- Protects nine gold-plated pins from dust and knocks between factory and machine; the fitter pulls it off by hand and throws it away.
- Datum: the top face of the socket's base, 28 × 14.5 mm, z outward.
- It goes over the socket's shroud: 19.5 × 10 mm outside at z 0, R1.6 corners, 5.7 mm high, narrowing 1° a side. The pins end 0.8 mm below the shroud's rim.
- It must stay on when the motor is shaken in its box, without tools or adhesive, and must not mark the shroud.
- The motor's permitted height leaves 19 mm above the base.
- Stored indoors, −20 to 60 °C; never fitted while the motor runs.
- 20,000 pieces yearly.

It is thrown away after one use, so it should be a single cheap moulding that holds by its own stretch. LDPE is soft enough to grip without marking the shroud and stays tough in the cold.

The inside is 0.15 mm a side smaller than the shroud and follows its 1° taper, so it grips over the whole height and releases from the core as well. Across the 10 mm side that is a stretch of 3 %, easy for this plastic.

Walls are 1.45 mm. At the rim the cap measures 22.1 × 12.6 mm, so it lands on the base all round. Inside, the walls run up 5.75 mm, just over the shroud's 5.7 mm, so the cap seats on its rim and the pins stay untouched.

The top is a low pyramid, 9.5 mm high at its peak, with eaves rounded to R1.8. The mould parts on the rim and needs no slides.

The model, in CadQuery:

```python
"""Encoder cap."""

import math
import cadquery as cq

ENCODER_BASE = (28, 14.5, 3.5)
ENCODER_SHROUD = (19.5, 10)
SHROUD_R = 1.6
SOCKET_DRAFT = 1
CAP_WALL, CAP_GRIP, CAP_EAVES_R = 1.3, 0.15, 1.8
LOW_ROOF = (10.4, 13)


def slope(degrees):
    return math.tan(math.radians(degrees))


def rounded_rect(width, depth, radius, z):
    return (
        cq.Sketch()
        .rect(width, depth)
        .vertices()
        .fillet(radius)
        .moved(cq.Location(cq.Vector(0, 0, z)))
    )


def cap_form(base, shroud, roof, grow, lower):
    """A box with a pyramid roof, grow wider than a shroud and lower than a cap; its rim lies at z = 0."""
    eaves, peak = [height - lower - base[2] for height in roof]
    sections = [
        rounded_rect(shroud[0] + 2 * out, shroud[1] + 2 * out, SHROUD_R + out, z)
        for z, out in ((0, grow), (eaves, grow - eaves * slope(SOCKET_DRAFT)))
    ]
    sections.append(rounded_rect(1.2, 1.2, 0.4, peak))
    form = cq.Workplane("XY").placeSketch(*sections).loft(ruled=True)
    if not lower:
        form = form.edges(
            cq.selectors.BoxSelector((-50, -50, eaves - 0.01), (50, 50, eaves + 0.01))
        ).fillet(CAP_EAVES_R)
    return form


base = ENCODER_BASE
shroud = ENCODER_SHROUD
roof = LOW_ROOF

cap = cap_form(base, shroud, roof, CAP_WALL, 0).cut(
    cap_form(base, shroud, roof, -CAP_GRIP, CAP_WALL - 0.15)
)

result = cap
```
